Design one blade of the pairs that earth a switched-off 10 kV circuit. Each pair swings 90 degrees with its shaft and grips a fixed copper tongue from both sides.

- Datum: the axis of the 20 mm steel shaft, which the blade is fixed to.
- The tongue is 26 mm wide and 6 mm thick; its near face is 152 mm from the axis.
- A silvered copper pad, 35 x 28 x 2 mm, lies on the blade's inner face, 132 to 160 mm from the axis.
- An M6 screw with disc springs 12.5 mm across draws the pair together 140 mm from the axis. Each pad then presses with about 410 N.
- The pair carries current only in a fault: 20 kA for 1 s, 51 kA peak.
- If one blade catches, it may take 135 N m from the shaft.
- Dry indoor air. 2400 a year.

Current flows here only during a fault, so I use steel, which can be welded straight to the shaft. The blade is laser cut from 4 mm S355 and zinc plated together with the shaft.

It is 35 mm wide, like its pad, and reaches 160 mm from the axis, 2 mm past the tongue. Half the fault current gives 10 000 / (35 x 4) = 71 A/mm² for 1 s; the heating is to be tested. A blade that catches sees 135 000 / (4 x 35² / 6) = 165 MPa.

The thickness also sets how easily the blade bends sideways. Some 39 N moves the pad by 1 mm (3 x 210 000 x 187 / 145³), so a blade slightly out of line keeps most of its 410 N.

The shaft's hole is 20.3 mm, with play for welding. The screw's hole is 6.6 mm, which leaves the spring discs a seat around it.

CAD program (CadQuery, mm):

```python
"""Earth blade."""

import cadquery as cq

CLEAR = {4: 4.5, 5: 5.5, 6: 6.6, 8: 9, 10: 11, 12: 13}
WELD_PLAY = 0.3
SHAFT_D = 20
EARTH_BLADE_L = 160
EARTH_BLADE_W = 35
EARTH_BLADE_T = 4
EARTH_TIE = 140

MIDDLE = [(0, 0)]
tie_hole = CLEAR[6]

half = EARTH_BLADE_W / 2
blade = (
    cq.Workplane("XY")
    .workplane(offset=-EARTH_BLADE_L)
    .box(EARTH_BLADE_T, EARTH_BLADE_W, EARTH_BLADE_L + half, centered=(True, True, False))
    .edges("|X and <Z")
    .fillet(2)
    .edges("|X and >Z")
    .fillet(16)
    .faces(">X")
    .workplane(origin=(0, 0, 0))
    .pushPoints(MIDDLE)
    .hole(SHAFT_D + WELD_PLAY)
    .pushPoints([(0, -EARTH_TIE)])
    .hole(tie_hole)
)

result = blade
```
